To find its home position, a lift carriage must darken a slotted optical sensor near the top of its stroke, starting about 10 mm before the end stop and staying dark up to it. The carriage has a flat side with two M3 threads 7 mm apart along the travel, 3.5 mm inside its edge; measured outward from that edge, the sensor's slot is open from 2.5 mm to its floor at 10.5 mm, is 3.2 mm wide and is centred 0.5 mm in front of that side. At the stop, the middle of the two threads has gone 3.5 mm past the sensor's centre; there is no load beyond handling, the unit is wiped with disinfectant, and 1,200 are needed a year.

The slot's centre is 0.5 mm in front of the seat, so a flat 1 mm sheet screwed straight on runs in its middle with 1.1 mm free on each side. No fold is needed. Stainless 304 blocks the light, bears wiping without a coating and is stiff enough to handle at this thickness.

The flag is 14 mm long in the direction of travel. Its leading edge reaches the sensor's centre 7 + 3.5 = 10.5 mm before the stop, and its trailing edge is still 3.5 mm short of the centre at the stop. The signal therefore stays dark to the end.

It projects 9 mm from the carriage's edge. That puts 6.5 mm of it in the slot and leaves 1.5 mm to the floor. Two 3.4 mm holes and 1 mm corner radii complete the laser-cut outline.

The model, in CadQuery:

```python
"""Lift flag. Origin: on the carriage's flat side, 7 mm inside its edge, at the middle of the flag's length.
y points outward, and the flag lies in front of that side, toward -z."""

import cadquery as cq

CLEARANCE = {2: 2.4, 2.5: 2.9, 3: 3.4}
THIN = 1
LIFT_FLAG = (14, 16)
LIFT_FLAG_SCREWS = [(-3.5, 3.5), (3.5, 3.5)]

# Breaks the lift sensor's beam at the top of the stroke
flag = (
    cq.Workplane("XY", origin=(0, 0, -THIN))
    .box(*LIFT_FLAG, THIN, centered=(True, False, False))
    .edges("|Z")
    .fillet(1)
    .faces(">Z")
    .workplane(origin=(0, 0, 0))
    .pushPoints(LIFT_FLAG_SCREWS)
    .hole(CLEARANCE[3])
)

result = flag
```
